We need a carrier for the ceramic ferrule of a fibre plug. It slides 1.2 mm back against a spring and must never turn. Take the forward stop wall as zero, positive towards the cable, in mm.

- Ferrule: 2.499 across, rear end at +1.9, held for good.
- Stop wall: 0.9 thick, with a 3.5 hole. The carrier stays behind its front face.
- Guide bore: 4.35. Two opposite keys stand in it, 1.24 wide with 0.47 corner radii, inner ends 1.78 from the axis, from 0 to +1.9, the last 0.3 chamfered.
- Spring: 2.35 inside, 3.45 outside, pressing with 8.5 to 12.5 N at +2.3. Far end at +11.5.
- Back stop: a ring bored 3.6, at +3.5.
- PTFE tube: 1.6 x 1.2, to be held at the rear, leading in epoxy and a 0.9 buffered fibre. The fibre's buffer must bond to the carrier itself.

Yearly need: 400,000. Dry, indoors.

The ferrule's seat decides the material. It is bored to 2.479, a press fit of 0.02, so the steel must yield a little and no plating may alter the bore. That points to bare 303 stainless, turned, with the keyways milled afterwards.

The flange is 4.15 across, 0.1 clear a side, and 2.3 long. Its two keyways are 1.4 wide with 0.55 corner radii, which leaves 0.08 round the keys and suits a small end mill. Their floors lie 1.7 from the axis, so 0.46 of wall remains over the seat. At full travel 0.4 of full-width key still engages.

A 3.3 boss reaches 0.7 into the wall's hole and keeps an unbroken ring round the seat's mouth. The 2.2 tail, 5.5 long, guides the spring from inside. A 1.55 socket in its end grips the tube for 2.5. Ahead of it, 3.4 of bare 1.2 bore gives the buffer π × 0.9 × 3.4 = 9.6 mm² of bond.

The model, in CadQuery:

```python
"""Ferrule holder.

z = 0 is the face of the plug's nose, and +z runs to the cable. The brief's zero, the stop wall's rear face, is at z = 4.7 (HOLDER_Z).
"""

import cadquery as cq

FERRULE_D = 2.499
FERRULE_L = 10.5
FERRULE_OUT = 3.9
MOUTH = 0.1
HOLDER_Z, HOLDER_D, HOLDER_L = 4.7, 4.15, 2.3
BOSS_D, BOSS_L, TAIL_D, TAIL_L = 3.3, 0.7, 2.2, 5.5
SEAT_D = FERRULE_D - 0.02  # bored H7, a press fit in unplated, ductile steel
POT_D = 1.2
KEYWAYS, KEYWAY_W, KEYWAY_FLOOR, KEYWAY_R = 2, 1.4, 1.7, 0.55
SOCKET_D, SOCKET_L = 1.55, 2.5  # grips the tube, and closes its bore to 1.13 round the 0.9 buffer
BOSS_Z = HOLDER_Z - BOSS_L
SEAT_Z = FERRULE_L - FERRULE_OUT

holder = (
    cq.Workplane("XY", origin=(0, 0, BOSS_Z))
    .circle(BOSS_D / 2).extrude(BOSS_L)  # an unbroken ring round the seat's mouth
    .faces(">Z").workplane().circle(HOLDER_D / 2).extrude(HOLDER_L)  # flange
    .faces(">Z").workplane().circle(TAIL_D / 2).extrude(TAIL_L)  # tail, which guides the spring
    .faces(">Z").workplane().hole(POT_D)
    .faces("<Z").workplane().cskHole(SEAT_D, SEAT_D + 2 * MOUTH, 90, SEAT_Z - BOSS_Z)
    .faces(">Z").workplane().cskHole(SOCKET_D, SOCKET_D + 2 * MOUTH, 90, SOCKET_L)
)

keyways = (
    cq.Sketch()
    .parray(KEYWAY_FLOOR + KEYWAY_W, 0, 360, KEYWAYS)
    .rect(2 * KEYWAY_W, KEYWAY_W)
    .reset()
    .vertices()
    .fillet(KEYWAY_R)
)

result = holder.cut(
    cq.Workplane("XY", origin=(0, 0, HOLDER_Z)).placeSketch(keyways).extrude(HOLDER_L)
)
```
